Design the handle that turns an overhead switch by hand, hook stick or chain. It sits on a 14 mm square shaft end, held by an M6 screw with a 25 mm washer, and turns 100° clockwise from OFF. Turning takes up to 13 N m, all of it between 32° and 68° from OFF; the user may pull with 160 N at any gripping point, and 13 N m must need no more than that.

Heights count from the seat on the shaft. A fixed padlock plate and other fittings reach 20.5 mm up, everywhere beyond 30 mm from the axis. The plate has a 9 mm hole 50 mm from the axis, and an 8 mm shackle must pass through plate and handle in OFF only. Seen from the screw's side with the plate's hole at nine o'clock, the busway's housing stands at twelve and rises past the handle: its face is 106.5 mm from the axis and runs from 20 mm left of it to 124 mm right. For chains the handle must also be able to start 45° or 135° further clockwise, still lockable in OFF. Indoor use; 2,000 a year.

The arms have to pass above 20.5 mm while the seat is at zero, so the handle is a hat section: a U-shaped hub 42 mm wide and 27 mm high, with arms leaving at its top. The hub's corners reach 29 mm from the axis, inside the 30 mm allowed, and the arms' undersides stand at 24 mm. The short arm ends 104.5 mm from the axis, so it passes the busway's face by 2 mm. The long arm swings to that side only in the 135° setting, and stops 28 mm clear beside the housing.

It is laser-cut and bent from 3 mm S355. Eyes at 90 and 125 mm need 144 and 104 N for 13 N m, pulled square to the arm. A chain hangs plumb, and its arm is up to 23° off the level while the switch resists, so the short eye then needs 157 N, just within the 160. A 160 N pull at the long eye twists the hub's 40 mm wall with 16.9 N m, about 140 MPa in shear against 205.

Two squares cut 45° apart make a star hole, which gives the chain settings. Only the normal setting has its 9 mm padlock hole. The other two have 3 mm pilots, and just the one in use is drilled out, since a full hole at 45° would line up with the plate in mid-travel.

The part in build123d (millimetres):

```python
"""Handle. Drawn as shipped. For chains its star hole is set clockwise on the shaft, so that it swings about the level: one step beside a busway,
three under one. Only then is that setting's pilot drilled out for the padlock, so that no hole meets the padlock plate's except in OFF."""

from math import cos, radians, sin
from build123d import *

def polar(r, angle, about=(0, 0)):
    return about[0] + r * cos(radians(angle)), about[1] + r * sin(radians(angle))


def mirrored(points):
    return [(x, -y) for x, y in points] + points[::-1]


LEVER_T = 3
PLAY = 0.2
HANDLE_W = 40
HANDLE_U = 42
HANDLE_H = 27
HANDLE_EYES, EYE_D, EYE_RIM, HANDLE_INDEX, PADLOCK_R, PADLOCK_D, PADLOCK_PILOT = (-90, 125), 18, 29, 45, 50, 9, 3
HANDLE_FLATS = 14
CUT = Mode.SUBTRACT


def strip(points, t, r=None):
    """The section of a bent strip, from its centre line."""
    with BuildSketch() as section:
        with BuildLine():
            FilletPolyline(*points, radius=(r or t) + t / 2)
        trace(line_width=t)
    add(section.sketch)


def outline(points, r=0, mode=Mode.ADD):
    with BuildSketch() as shape:
        Polygon(*points, align=None)
        if r:
            fillet(shape.vertices(), r)
    add(shape.sketch, mode=mode)


def circles(d, points, mode=Mode.ADD):
    with Locations(*points):
        Circle(d / 2, mode=mode)


def arc_slot(r, start, sweep, width, mode=CUT):
    with BuildLine(mode=Mode.PRIVATE) as path:
        CenterArc((0, 0), r, start, sweep)
    SlotArc(path.edge(), width, mode=mode)


x, low, high = (HANDLE_U - LEVER_T) / 2, LEVER_T / 2, HANDLE_H - LEVER_T / 2
root = HANDLE_U / 2 + LEVER_T + 1
with BuildPart() as p:
    with BuildSketch(Plane.XZ):
        strip([(-root, high), (-x, high), (-x, low), (x, low), (x, high), (root, high)], LEVER_T)
    extrude(amount=HANDLE_W / 2, both=True)
    with BuildSketch(Plane.XY.offset(high)):  # arms with eyes for a hook stick or chain
        for start, eye in zip((-root, root), HANDLE_EYES):
            outline(mirrored(sorted([(start, HANDLE_W / 2), (eye, EYE_RIM / 2)])))
            circles(EYE_RIM, [(eye, 0)])
            circles(EYE_D, [(eye, 0)], CUT)
        for start in (180, -HANDLE_INDEX):
            arc_slot(PADLOCK_R, start, HANDLE_INDEX, 2 * PADLOCK_D, Mode.ADD)
        circles(PADLOCK_D, [(-PADLOCK_R, 0)], CUT)
        circles(PADLOCK_PILOT, [polar(-PADLOCK_R, n * HANDLE_INDEX) for n in (1, 3)], CUT)
    extrude(amount=low, both=True)
    with BuildSketch():
        for angle in (0, HANDLE_INDEX):
            Rectangle(HANDLE_FLATS + PLAY, HANDLE_FLATS + PLAY, rotation=angle)
    extrude(amount=LEVER_T, mode=CUT)

result = p.part
```
